- Rear frame plate of a spring coiler, 40 a year. It holds the shafts' rear ends and the gearboxes.
- Millimetres (x from the middle; y above the wire). Outline: x ±685, y -650 to 600, upper corners R220. The front wall stands 260 ahead.
- Eight ties, spigots 50 × 4: (±652.5; -560, 290), (±646; 428.5), (±445; 567.5).
- Bearings 80 × 23, each with a 22 high lock nut behind: (-570, -395, -220, -45; ±76), (-482.5, -307.5, -132.5; -195.4).
- Cranks (140; ±467): floating bearing 125 × 22, loaded with 25 kN; behind it a gearbox, spigot 160 × 20. Third gearbox: (-307.5; -331.4); its pinion, 136 across, goes in through the wall.
- Pitch drive (62; 0), spigot 60 × 5; rod bushes, 32, at (62; ±95).
- Hands reach through at x 330 to 560, y ±260; 38 wide clamp sleeves go in at x 140, y -187 to 187.
- Lift bridge, top plate, hood, hold-down angles and small fittings bolt on.
- Oily inside.

What has to fit into its depth makes this wall 50 mm thick. At the cranks that is 20 for the gearbox's spigot, 22 for the bearing, 1 of float at each end and a 6 mm lip. At the feed and idler shafts it is 23 for the bearing, 22 for the lock nut and a 5 mm shoulder, so no nut stands out behind.

S355 plate is flame-cut with its large openings. It is stress-relieved before machining, since the heat of cutting would otherwise let the bores drift later. A portal mill then machines it all over, but leaves stock in the seats. Tie seats and bearing seats have to agree closely: the ties place this wall on the front one, so their seats carry the alignment of every shaft. But the ties' seats open on the inner face and the bearings' on the outer one, and a plate that lies flat shows the mill only one of them. So a horizontal boring mill finishes both in one setting, with the wall upright on its turning table.

The ties' screws are sunk 36 deep, which leaves 10 mm under each head. A window of 230 × 520 lets hands in, and a 44 wide slot passes the clamp sleeves with 3 mm a side. Nickel plating protects the fitted faces, where paint would be too thick.

The model, in CadQuery:

```python
"""Rear wall. Its inner face is z = 0, and z points to the front wall.

REAR_IN, REAR_OUT, SEAT_Z, CRANK_TAIL and TAIL_Z count from the front wall's front face instead;
the heights of base, wire, hood and cable rails count from the floor.
"""

import math
import cadquery as cq


def polar(radius, angle, about=(0, 0)):
    return (about[0] + radius * math.cos(math.radians(angle)), about[1] + radius * math.sin(math.radians(angle)))


def circle_of(diameter, count, start=45, about=((0, 0),)):
    return [polar(diameter / 2, start + 360 * k / count, centre) for centre in about for k in range(count)]


def grid(us, vs):
    return [(u, v) for u in us for v in vs]


def both(size, about=0):
    return (about - size, about + size)


PITCH = {4: 0.7, 5: 0.8, 6: 1, 8: 1.25, 10: 1.5, 12: 1.75, 16: 2, 20: 2.5, 24: 3}
CORE = {4: 3.3, 5: 4.2, 6: 5, 8: 6.8, 10: 8.5, 12: 10.2, 16: 14, 20: 17.5, 24: 21}
CLEAR = {4: 4.5, 5: 5.5, 6: 6.6, 8: 9, 10: 11, 12: 13.5, 16: 17.5, 20: 22}
SINK = {4: 8, 5: 10, 6: 11, 8: 15, 10: 18, 12: 20, 16: 26, 20: 33}
END_ROOM = 1  # before and behind each floating bearing, and at a shoulder that must not bear
PLATE_EDGE = 0.5  # chamfer on the outer face's two upright edges; all other cut edges are brushed to R0.3 before plating
GEAR_BEARING = (40, 80, 23)  # 22208
TAIL_BEARING = (80, 125, 22)
BASE_H = 700
WIRE_D = 8
WIRE_HEIGHT = 1350
WALL_HALF, WALL_T, WALL_GAP, WALL_R = 685, 50, 260, 220
WALL_FOOT, WALL_TOP = BASE_H - WIRE_HEIGHT, 600
REAR_IN = -WALL_T - WALL_GAP
REAR_OUT = REAR_IN - WALL_T
CORNER = (WALL_HALF - WALL_R, WALL_TOP - WALL_R)
EARTH_STUD = (400, -520)
CLEAT_X = both(550)
CLEAT_SCREWS = grid(both(32), [60])
EYE_X = both(345)  # M24 for lifting eyes
REACH_X, REACH_HALF = (330, 560), 260  # the rear wall's opening to the swing shoes and the lift screw
SHEET = 2.5
TIE_D = 60
TIE_SINK = 36
TIE_SPIGOT = (50, 4)  # each end bottoms in an H7 seat, bored in one setting with the wall's bearing seats
TIE_R = WALL_R - SHEET - TIE_D / 2
SIDE_TIES, CORNER_TIE, TOP_TIES = (-560, 290), 15, both(445)
TIES = ([(side * (CORNER[0] + TIE_R), y) for side in both(1) for y in SIDE_TIES]
        + [polar(TIE_R, 90 - side * (90 - CORNER_TIE), (side * CORNER[0], CORNER[1])) for side in both(1)]
        + [(x, CORNER[1] + TIE_R) for x in TOP_TIES])  # X, Y
MODULE = 4
ROLL_TEETH, IDLER_TEETH, PINION_TEETH = 38, 36, 32
ROLL_PITCH = 175
ROLL_X = [-570 + k * ROLL_PITCH for k in range(4)]
ROLL_Y = MODULE * ROLL_TEETH / 2
IDLER_Y = -ROLL_Y - math.sqrt((MODULE * (ROLL_TEETH + IDLER_TEETH) / 2) ** 2 - (ROLL_PITCH / 2) ** 2)
LOWER_ROLLS, UPPER_ROLLS = grid(ROLL_X, [-ROLL_Y]), grid(ROLL_X, [ROLL_Y])
IDLERS = [(x + ROLL_PITCH / 2, IDLER_Y) for x in ROLL_X[:3]]
PINION = (IDLERS[1][0], IDLER_Y - MODULE * (IDLER_TEETH + PINION_TEETH) / 2)
SEAT_Z = REAR_IN - 5  # the shoulder of the rear bearings
REAR_CAP_PCD = 95
DRIP_Y = 210
DRIP_SCREWS = grid((IDLERS[0][0], IDLERS[2][0]), [DRIP_Y])
MESH_Y, NOZZLE_BLOCK_X = PINION[1] + MODULE * PINION_TEETH / 2, (PINION[0] - 124, PINION[0] - 80)
NOZZLE_BLOCK_SCREWS = grid(both(5, NOZZLE_BLOCK_X[0] + 11), [MESH_Y])
LARGEST_COIL = 120
CENTRE_X = 140
CRANK_Y = 467
CRANKS = grid([CENTRE_X], both(CRANK_Y))
COIL_R = 21  # mean radius of the spring that the tools are set for
LIFT_OVERRUN, LIFT_TRIP = 6, 2  # to each hard stop: from the mandrel's place for the largest coil, and from the limit sensor's axis
LIFT_REACH = LARGEST_COIL - WIRE_D - COIL_R + LIFT_OVERRUN
LIFT_CLAMP_Y = 90
CLAMP_SLEEVE = (22, 38)
LIFT_X = 265
LIFT_ARM_Y = (68, 132)
LIFT_ARM_END = LIFT_X - CENTRE_X + 42
ROOF_SCREWS = (*both(395), *both(170))
BRIDGE_W, BRIDGE_T, LEDGE = 110, 50, 32  # its ends lie on ledges in the walls
BRIDGE_SCREW_X = both(32, LIFT_X)
PITCH_X = 62
PITCH_RODS = both(95)
ROD_D = 25
BUSH = (ROD_D, 32, 25)
LANTERN_SPIGOT = (60, 5)
LANTERN_SCREWS = circle_of(92, 4)
BALL_D = 32
REDUCER_SPIGOT = 160
REDUCER_PCD = 215
REDUCER_COLLAR = 20
CRANK_TAIL = REAR_OUT + REDUCER_COLLAR + END_ROOM  # clear of the gearbox's shoulder: the front bearing alone locates the crank
TAIL_Z = (CRANK_TAIL, CRANK_TAIL + TAIL_BEARING[2])
HOOD_HALF = 683
HOOD_OPENING = (385, 850, 770, 1540)  # two depths behind the front wall's front face, two heights above the floor
HOOD_STRIP, HOOD_SCREW_Z = (40, 850, 5), (900, 1240, 1580)
STRAP_Y = -80
STRAP_RISE = 170
HOOD_STRAPS = grid(both(620), [(HOOD_OPENING[2] + HOOD_OPENING[3]) / 2 + STRAP_Y - STRAP_RISE - WIRE_HEIGHT])  # on the rear wall
TRUNK_D, TRUNK_X = 19, 580
WALL_CLIPS = {"crank": (6, 170, 522, 0), "top": (6, 380, 500, 0), "wall": (16, TRUNK_X, 20, -90), "foot": (TRUNK_D, TRUNK_X, -560, -90)}  # size, X, Y and turn on the rear wall
RAIL_X = (-85, 352)
RAIL_TOP = 1680
RAIL_TAB = 30
SENSOR_GAP = 2
SENSOR_NOSE = 13
SENSOR_BRACKET, SENSOR_SCREWS = (40, 40, 4), grid([28], both(11))  # width, foot and thickness
FLAG_SEAT = 40  # of the screw on the crank whose head the sensor sees
SENSOR_LINE_X = 312
SENSOR_CLIPS = {"root": (14, 470, -590, 0), "low": (12, SENSOR_LINE_X, -310, 90), "middle": (11, SENSOR_LINE_X, 90, 90), "high": (11, SENSOR_LINE_X, 330, 90),
                "lamp": (6, 0, 535, 0), "wedge": (5, 180, -590, 0)}  # size, X, Y and turn on the rear wall

# plane, origin, and the sense along its normal that leads into the wall
INNER = ("XY", (0, 0, 0), -1)
OUTER = ("XY", (0, 0, -WALL_T), 1)
TOP = ("XZ", (0, WALL_TOP, 0), 1)
LEDGE_FLOOR = ("XZ", (0, WALL_TOP - BRIDGE_T, 0), 1)


def shifted(points, by):
    return [(u + by[0], v + by[1]) for u, v in points]


def bored(body, face, points, d, depth):
    plane, origin, inward = face
    return body.cut(cq.Workplane(plane, origin=origin).pushPoints(points).circle(d / 2).extrude(inward * depth))


def tapped(body, face, points, size, depth):
    """Blind threads, drilled three pitches deeper."""
    body = bored(body, face, points, CORE[size], depth + 3 * PITCH[size])
    return bored(body, face, points, size, depth)


def counterbored(body, face, points, size, through, depth):
    body = bored(body, face, points, CLEAR[size], through)
    return bored(body, face, points, SINK[size], depth)


def clip_foot(d):
    return d / 2 + 10


def clip_screw(d, u, v, turn):
    return polar(clip_foot(d), turn + 90, (u, v))


CRANK_SENSED, ARM_SENSED = FLAG_SEAT + 8 + SENSOR_GAP + SENSOR_NOSE, CENTRE_X + LIFT_ARM_END + SENSOR_GAP + SENSOR_NOSE + SENSOR_BRACKET[2]
SENSORS = [(CENTRE_X + CRANK_SENSED, CRANK_Y, 0), (CENTRE_X - CRANK_SENSED, -CRANK_Y, 180),
           (ARM_SENSED, LIFT_ARM_Y[0] - LIFT_REACH + LIFT_TRIP, 180), (ARM_SENSED, LIFT_ARM_Y[1] + LIFT_REACH - LIFT_TRIP, 180)]  # each bracket's heel, and the way its foot points

# plate
wall = (
    cq.Workplane("XY", origin=(0, WALL_FOOT, -WALL_T))
    .box(2 * WALL_HALF, WALL_TOP - WALL_FOOT, WALL_T, centered=(True, False, False))
    .edges("|Z and >Y")
    .fillet(WALL_R)
)
for side in both(1):
    wall = wall.cut(
        cq.Workplane("XZ", origin=(0, CORNER[1], 0))
        .polyline([(side * (WALL_HALF - PLATE_EDGE), -WALL_T), (side * WALL_HALF, -WALL_T), (side * WALL_HALF, PLATE_EDGE - WALL_T)])
        .close()
        .extrude(CORNER[1] - WALL_FOOT)
    )
wall = bored(wall, INNER, TIES, *TIE_SPIGOT)
wall = tapped(wall, TOP, grid(EYE_X, [-WALL_T / 2]), 24, 40)
wall = tapped(wall, TOP, grid(ROOF_SCREWS, [-WALL_T / 2]), 10, 24)
wall = bored(wall, INNER, grid([PITCH_X], PITCH_RODS), BUSH[1], WALL_T)

# ledge for the bridge
wall = wall.cut(
    cq.Workplane("XY", origin=(LIFT_X, WALL_TOP - BRIDGE_T / 2, 0))
    .box(BRIDGE_W + 2 * 0.2, BRIDGE_T, 2 * LEDGE)
    .edges("|Y")
    .fillet(8)
)
wall = tapped(wall, LEDGE_FLOOR, grid(BRIDGE_SCREW_X, [-LEDGE / 2]), 12, 22)

# cleats, bearings and gearboxes
wall = tapped(wall, OUTER, [p for x in CLEAT_X for p in shifted(CLEAT_SCREWS, (x, WALL_FOOT))], 16, 32)
shafts = LOWER_ROLLS + UPPER_ROLLS + IDLERS
wall = bored(wall, OUTER, shafts, GEAR_BEARING[1] - 8, WALL_T)
wall = bored(wall, OUTER, shafts, GEAR_BEARING[1], SEAT_Z - REAR_OUT)
wall = tapped(wall, OUTER, circle_of(REAR_CAP_PCD, 3, 90, shafts), 6, 16)
wall = bored(wall, OUTER, CRANKS, TAIL_BEARING[1] - 10, WALL_T)
wall = bored(wall, OUTER, CRANKS, TAIL_BEARING[1], TAIL_Z[1] + END_ROOM - REAR_OUT)  # H7; this bearing floats
wall = bored(wall, OUTER, [PINION], MODULE * (PINION_TEETH + 2) + 6, WALL_T)
wall = bored(wall, OUTER, CRANKS + [PINION], REDUCER_SPIGOT, REDUCER_COLLAR)  # H7 for the gearboxes' spigots
wall = tapped(wall, OUTER, circle_of(REDUCER_PCD, 4, about=CRANKS + [PINION]), 12, 24)
wall = bored(wall, OUTER, [(PITCH_X, 0)], BALL_D + 8, WALL_T)
wall = bored(wall, OUTER, [(PITCH_X, 0)], LANTERN_SPIGOT[0], LANTERN_SPIGOT[1] + 1)
wall = tapped(wall, OUTER, shifted(LANTERN_SCREWS, (PITCH_X, 0)), 10, 24)
wall = counterbored(wall, OUTER, TIES, 20, WALL_T, TIE_SINK)
wall = tapped(wall, OUTER, grid(both(HOOD_HALF - SHEET - HOOD_STRIP[0] / 2), [z - WIRE_HEIGHT for z in HOOD_SCREW_Z]), 8, 18)

# windows
reach_window = (
    cq.Workplane("XY", origin=(sum(REACH_X) / 2, 0, -WALL_T / 2))
    .box(REACH_X[1] - REACH_X[0], 2 * REACH_HALF, WALL_T)
    .edges("|Z")
    .fillet(50)
)
clamp_slot = (
    cq.Workplane("XY", origin=(CENTRE_X, 0, -WALL_T / 2))
    .box(CLAMP_SLEEVE[1] + 6, 2 * (LIFT_REACH + LIFT_CLAMP_Y + CLAMP_SLEEVE[1] / 2 + 3), WALL_T)
    .edges("|Z")
    .fillet(15)
)
wall = wall.cut(reach_window).cut(clamp_slot)

# small fittings
feet = [polar(u, turn, (x, y + v)) for x, y, turn in SENSORS for u, v in SENSOR_SCREWS]
clips = [clip_screw(*clip) for clip in (*WALL_CLIPS.values(), *SENSOR_CLIPS.values())]
wall = tapped(wall, INNER, clips + feet + NOZZLE_BLOCK_SCREWS, 5, 12)
wall = counterbored(wall, OUTER, DRIP_SCREWS, 8, WALL_T, 20)
wall = tapped(wall, INNER, [EARTH_STUD], 6, 14)
wall = tapped(wall, OUTER, grid(RAIL_X, [RAIL_TOP - RAIL_TAB - WIRE_HEIGHT]) + HOOD_STRAPS, 6, 14)

result = wall
```
